On the undriven side of a robot's shoulder, something must carry the upper arm's bearing and let the cables through. We build 400 a year.

Measure from the seat face in the shoulder's cheek, z = 0, with z outward. The cheek has a Ø100 H7 bore from z = 0 to −7.5 and six M4 threads on Ø109, the first at 0°. The recess round the seat is Ø119. The bearing is 80 × 100 × 10 and lies from z = −19.5 to −9.5. Its outer ring sits in the arm and is free to float endwise; its inner ring's land is Ø86.4.

A cable guide of radius 36.3 turns with the arm and passes right through the middle. A cable strap will share two neighbouring screws.

Swinging the arm sideways at full torque puts 127 Nm across the shoulder. Over the 150 mm between its two supports that is 850 N on the bearing.

The cable guide sets the bore: Ø74 leaves it 0.7 mm all round. That leaves a 3 mm wall under the Ø80 bearing. It is enough: 850 N acting 7 mm from the cheek bends a Ø80/74 tube to 850 × 7 / 13,500 = 0.4 MPa.

Strength is therefore no issue, and 6061-T6 keeps the piece light. It is turned from thick tube, which saves boring out the middle. Bearing journal and pilot are cut in one chucking, since any offset between them would load the bearing.

The journal is 0.015 over 80, a light press for the inner ring. A Ø84 shoulder stops that ring and stays inside its Ø86.4 land, so it can't rub on the floating outer one. The pilot is 0.03 under its bore. A flange Ø118 and 4 thick takes the six screws and gives the strap a flat seat.

CAD program (OpenSCAD, mm):

```openscad
// J2 stub.

$fn = 240;

LEAD_IN = 0.5;
CLEARANCE = 4.5;  // M4

BEARING2 = [80, 100, 10];
CHEEK_IN = 66.5;
STUB2_FACE = 74;
STUB2_CIRCLE = [109, 6];
STUB2_FLANGE = [118, 4];
DRUM_HALF = 64.5;

SLIP = 0.03;
TIGHT = 0.015;
WALL = 3;

eps = 0.01;

// Heights from the flange's seat
end = DRUM_HALF - BEARING2[2] - STUB2_FACE;
link = DRUM_HALF - STUB2_FACE;
cheek = CHEEK_IN - STUB2_FACE;
top = STUB2_FLANGE[1];

// Radii
journal = (BEARING2[0] + TIGHT) / 2;
shoulder = (BEARING2[0] + WALL + 1) / 2;
pilot = (BEARING2[1] - SLIP) / 2;
flange = STUB2_FLANGE[0] / 2;
bore = (BEARING2[0] - 2 * WALL) / 2;

module bolt_circle(d, count, start = 0) {
    for (k = [0 : count - 1])
        rotate([0, 0, start + k * 360 / count])
            translate([d / 2, 0, 0])
                children();
}

// The outside and the bore, with a lead-in at each edge that stands out.
module turned() {
    rotate_extrude()
        polygon([
            // outside, from the bearing's end up to the flange
            [journal - LEAD_IN, end],
            [journal, end + LEAD_IN],
            [journal, link],
            [shoulder - LEAD_IN, link],
            [shoulder, link + LEAD_IN],
            [shoulder, cheek],
            [pilot - LEAD_IN, cheek],
            [pilot, cheek + LEAD_IN],
            [pilot, 0],
            [flange - LEAD_IN, 0],
            [flange, LEAD_IN],
            [flange, top - LEAD_IN],
            [flange - LEAD_IN, top],
            // bore, back down
            [bore + LEAD_IN, top],
            [bore, top - LEAD_IN],
            [bore, end + LEAD_IN],
            [bore + LEAD_IN, end]
        ]);
}

module stub() {
    difference() {
        turned();
        bolt_circle(STUB2_CIRCLE[0], STUB2_CIRCLE[1])
            translate([0, 0, -1])
                cylinder(d = CLEARANCE, h = top + 1 + eps, $fn = 96);
    }
}

stub();
```
